This floor closes the electronics bay in a spraying quadcopter's nose and carries two 0.39 kg spray pumps, two flow meters and a camera underneath; 300 a year. Positions are mm to each side of the frame's middle, then mm ahead of it. The rails' outer faces lie at 175, the spray tank ends at 150 ahead, and the canopy's inside at 415. Frame screws are M5 at (82, 163), (82, 263), (112, 163) and M4 at (166, 174), (166, 240). Leg screw heads, 8.5 wide, stand up at (145, 174), (145, 196), (126, 185). M3 board standoffs go at (94, 183), (94, 243). M4 fixings: pumps (18 and 58, 207 and 283), meters (78 and 114, 225), camera (28, 366), nose posts (90, 372). A 6 mm aerial stud sits at (142, 322), left only. Leads drop through near (0, 318). Spray that gets in must run out.

Everything here is a hole position in a flat plane, so the floor is one laser-cut 5052 sheet, 2 mm thick, anodised against fertiliser.

Two millimetres is too thin for a useful M4 thread. The pumps and meters therefore hang from twelve pressed-in nuts in 5.4 mm holes, and the board stands on four pressed-in standoffs. Those holes are drilled in a jig, as a press fit needs a truer hole than the laser leaves.

The rear edge lies 155 mm ahead of the middle, 5 mm clear of the tank. The nose tapers from full width to 208 mm at its front edge, 388 mm ahead. Six 10 mm holes clear the leg screws' heads, so the legs come off downward with the floor in place. A 70 × 30 mm window passes the pump and camera leads. The nearest lead hangs 2.5 mm from its edge, and vibration would chafe it on bare metal. A rubber edge strip for 2 mm sheet, 186 mm of it, is therefore glued on all round before the leads are laid. It has no steel core, so that it follows the 8 mm corners, and with 1.5 mm of rubber over the edge it leaves that lead 1 mm; a lead that swings further meets rubber. Four 6 mm holes drain the bay. Ahead of it the strip's lip dams the window, and water runs off the sheet's open front edge, 27 mm short of the canopy.

CAD program (build123d, mm):

```python
"""Front floor. The nose points to -y, +x is the machine's left side, and the sheet's underside lies on z = 0."""

import math
from collections import namedtuple
from build123d import *

ARM_Z = 482  # arm tubes and rails above the ground
RAIL_OUT = 175
RAIL_W = 18
RAIL_H = 44
RAIL_X = RAIL_OUT - RAIL_W / 2
RAIL_BOTTOM = ARM_Z - RAIL_H / 2
MEMBER_YS = (163, 263)  # cross members, ahead of and behind the centre
BAY_Y = sum(MEMBER_YS) / 2
MEMBER_SCREW_X = 82
LEG_SCREW_X = 112
RAIL_SCREW_Y, LEG_SCREW_Y = 240, 174
RIVET_NUT_HEAD = 6.9
CLINCH_HOLE = 5.4
STANDOFF_HOLE = 4.2
FLOOR_T = 2
LEG_PLATE_T = 4
FLOOR_Z = RAIL_BOTTOM - FLOOR_T
LEG_TOP_Z = FLOOR_Z - LEG_PLATE_T
BAY_EDGES = (MEMBER_YS[0] - 8, MEMBER_YS[1] + 10)
NOSE_POST = (90, -372)
DRAIN_X, DRAIN_YS = 76, (173, 253)  # to each side of the frame's middle, and ahead of it
BOARD_SCREW = (94, 30)
SKID_LEAN = 15
SKID_X = 256
SLEEVE_D = 32
SKID_CORNER_Y = 381
LEG_TOP_Y = 185
SOCKET_SCREW_R = 13
SPRAY_PUMP, PUMP_FOOT, METER_AT = (38, -245), (20, 38), (96, -225)
CAMERA_Y, CAMERA_SCREW_X, AERIAL_AT = -366, 28, (142, -322)
PITCH = {3: 0.5, 4: 0.7, 5: 0.8, 6: 1, 8: 1.25}
CLEARANCE = {3: 3.4, 4: 4.5, 5: 5.5, 6: 6.6, 8: 8.2}
SIDES = (1, -1)
UP = (0, 0, 1)
DOWN = (0, 0, -1)
AFT = (0, 1, 0)
AHEAD = (0, -1, 0)


def sin(degrees):
    return math.sin(math.radians(degrees))


def cos(degrees):
    return math.cos(math.radians(degrees))


def tan(degrees):
    return math.tan(math.radians(degrees))


def point(frame, *xyz):
    return (frame * Pos(*xyz)).position


def heading(frame, *xyz):
    return point(frame, *xyz) - frame.position


def facing(at, way):
    """A place whose z axis points that way."""
    return Plane(Vector(at), z_dir=Vector(way)).location


def corners(x, y):
    return [(a * x, b * y) for a in SIDES for b in SIDES]


def both_sides(half):
    """A closed outline from its half at +x."""
    return half + [(-x, y) for x, y in reversed(half) if x]


SKID_RISE = (LEG_TOP_Z - SLEEVE_D / 2) / cos(SKID_LEAN)
LEG_ANGLE = math.degrees(math.atan2(SKID_RISE, SKID_CORNER_Y - LEG_TOP_Y))  # in the skid's plane
SOCKET_TILT = math.degrees(math.acos(sin(LEG_ANGLE) * cos(SKID_LEAN)))  # leg to the vertical


def skid_frame(side):
    return Plane((side * SKID_X, 0, SLEEVE_D / 2), x_dir=(0, side, 0), z_dir=(side * cos(SKID_LEAN), 0, sin(SKID_LEAN))).location


def leg_point(side, end, z):
    rise = (z - SLEEVE_D / 2) / cos(SKID_LEAN)
    return point(skid_frame(side), side * end * (SKID_CORNER_Y - rise / tan(LEG_ANGLE)), rise, 0)


def socket_frame(side, end):
    """z down the leg from its plate; the foot's thick side lies at -x."""
    top, down = leg_point(side, end, LEG_TOP_Z), (leg_point(side, end, 0) - leg_point(side, end, LEG_TOP_Z)).normalized()
    return Plane(top, x_dir=Vector(DOWN) - down * down.dot(Vector(DOWN)), z_dir=down).location * Rot(0, 0, 180)


Bore = namedtuple("Bore", "at along d depth kind", defaults=["through"])  # kinds: through, drilled (never laser-cut), sunk (for a rivet nut), ream, flat, tap (blind), tap through


def clear(at, along, thread, depth):
    return Bore(at, along, CLEARANCE[thread], depth)


def drill(bores):
    """Cuts the holes into the piece that is being built. A blind thread has two pitches of core hole and the drill's point under it."""
    tools = []
    for b in bores:
        steps = [(0, -1), (b.d / 2, -1), (b.d / 2, b.depth), (0, b.depth)]
        if b.kind == "tap":
            core, floor = (b.d - PITCH[b.d]) / 2, b.depth + 2 * PITCH[b.d]
            steps[-1:] = [(core, b.depth), (core, floor), (0, floor + core / tan(70))]
        if b.kind == "sunk":
            steps[1:2] = [(RIVET_NUT_HEAD / 2 + 1, -1), (b.d / 2, (RIVET_NUT_HEAD - b.d) / 2)]
        tools.append(Solid.revolve(Face(Wire.make_polygon([(r, 0, z) for r, z in steps])), 360, Axis.Z).moved(facing(b.at, b.along)))
    add(tools, mode=Mode.SUBTRACT)


def flange_frame(f, t, radius):
    """The flange's leg: origin where the bend ends on the sheet's underside, x along the leg, z through the sheet."""
    axis_z = t + radius if f.angle > 0 else -radius
    return Location((*f.at, 0), (0, 0, f.way)) * Pos(0, 0, axis_z) * Rot(0, -f.angle, 0) * Pos(0, 0, -axis_z)


def bend(flanges, t, radius):
    """Adds bends and legs to a sheet that lies on z = 0."""
    for f in flanges:
        edge = Location((*f.at, 0), (0, 0, f.way))
        section = Face(Wire.make_polygon([(0, -f.width / 2, 0), (0, f.width / 2, 0), (0, f.width / 2, t), (0, -f.width / 2, t)]))
        axis = Axis((0, 0, t + radius), AHEAD) if f.angle > 0 else Axis((0, 0, -radius), AFT)
        leg = Solid.make_box(f.leg, f.width, t, Plane((0, -f.width / 2, 0)))
        leg = leg.fillet(LEG_CORNER, leg.edges().filter_by(Axis.Z).group_by(Axis.X)[-1])
        add([Solid.revolve(section, abs(f.angle), axis).moved(edge), leg.moved(flange_frame(f, t, radius))])


LEG_CORNER = 5
SOCKET_FACE = Rot(0, -SOCKET_TILT, 0)  # the foot's slanted face; z points into the piece
SOCKET_TAPS = [Bore(point(SOCKET_FACE, SOCKET_SCREW_R * cos(a), SOCKET_SCREW_R * sin(a), 0), heading(SOCKET_FACE, *UP), 5, 12, "tap") for a in (0, 120, 240)]


def sheet_outline(points, radius, square=(), windows=()):
    """A polygon with rounded corners, but for those listed, less rounded windows (x, y, width, length)."""
    with BuildSketch() as outline:
        Polygon(*points, align=None)
        fillet([v for v in outline.vertices() if not any(math.dist((abs(v.X), v.Y), p) < 0.01 for p in square)], radius)
        for x, y, w, h in windows:
            with Locations((x, y)):
                RectangleRounded(w, h, min(min(w, h) / 2 - 0.01, 8), mode=Mode.SUBTRACT)
    return outline.sketch


def down_through(spots, t, thread):
    return [clear((x, y, t), DOWN, thread, t + 1) for x, y in spots]


def clinch_holes(spots, t, d=CLINCH_HOLE):
    return [Bore((x, y, t), DOWN, d, t + 1, "drilled") for x, y in spots]


def mirrored(*spots):
    return [(s * x, y) for x, y in spots for s in SIDES]


def member_screws(end):
    return mirrored(*[(MEMBER_SCREW_X, end * y) for y in MEMBER_YS])


def socket_screws(end, sides=SIDES):
    return [tuple(point(socket_frame(s, end), *b.at))[:2] for s in sides for b in SOCKET_TAPS]


def leg_plate_screws(end, sides=SIDES):
    """Into the cross member, and into the rail."""
    return [(s * LEG_SCREW_X, end * MEMBER_YS[0]) for s in sides], [(s * RAIL_X, end * y) for s in sides for y in (LEG_SCREW_Y, RAIL_SCREW_Y)]


def board_screws(end):
    return [(x, y + end * BAY_Y) for x, y in corners(*BOARD_SCREW)]


def bay_holes(end):
    member, rail = leg_plate_screws(end)
    heads = [Bore((x, y, FLOOR_T), DOWN, 10, FLOOR_T + 1) for x, y in socket_screws(end)]  # a skid comes off from below, with its two plates
    drains = [Bore((x, y, FLOOR_T), DOWN, 6, FLOOR_T + 1) for x, y in mirrored(*((DRAIN_X, end * y) for y in DRAIN_YS))]
    return down_through(member_screws(end) + member, FLOOR_T, 5) + down_through(rail, FLOOR_T, 4) + clinch_holes(board_screws(end), FLOOR_T, STANDOFF_HOLE) + heads + drains


PUMP_SCREWS = mirrored(*[(SPRAY_PUMP[0] + x, SPRAY_PUMP[1] + y) for x, y in corners(*PUMP_FOOT)])
METER_TAB = 18
METER_SCREWS = mirrored(*[(METER_AT[0] + s * METER_TAB, METER_AT[1]) for s in SIDES])
FRONT_FLOOR_HOLES = (bay_holes(-1) + clinch_holes(PUMP_SCREWS + METER_SCREWS, FLOOR_T) + down_through([AERIAL_AT], FLOOR_T, 6)
                     + down_through(mirrored(NOSE_POST, (CAMERA_SCREW_X, CAMERA_Y)), FLOOR_T, 4))
NOSE_WINDOW = (0, -318, 70, 30)  # a rubber edge strip is glued on all round, before the leads are laid


def front_floor_outline():
    return sheet_outline(both_sides([(RAIL_OUT, -BAY_EDGES[0]), (RAIL_OUT, -296), (152, -346), (104, -388)]), 6, windows=[NOSE_WINDOW])


outline = front_floor_outline()
t = FLOOR_T
bores = FRONT_FLOOR_HOLES
flanges = ()
radius = 0

with BuildPart() as piece:
    extrude(outline, amount=t, dir=UP)
    if flanges:
        bend(flanges, t, radius)
    if bores:
        drill(bores)

result = piece.part
```
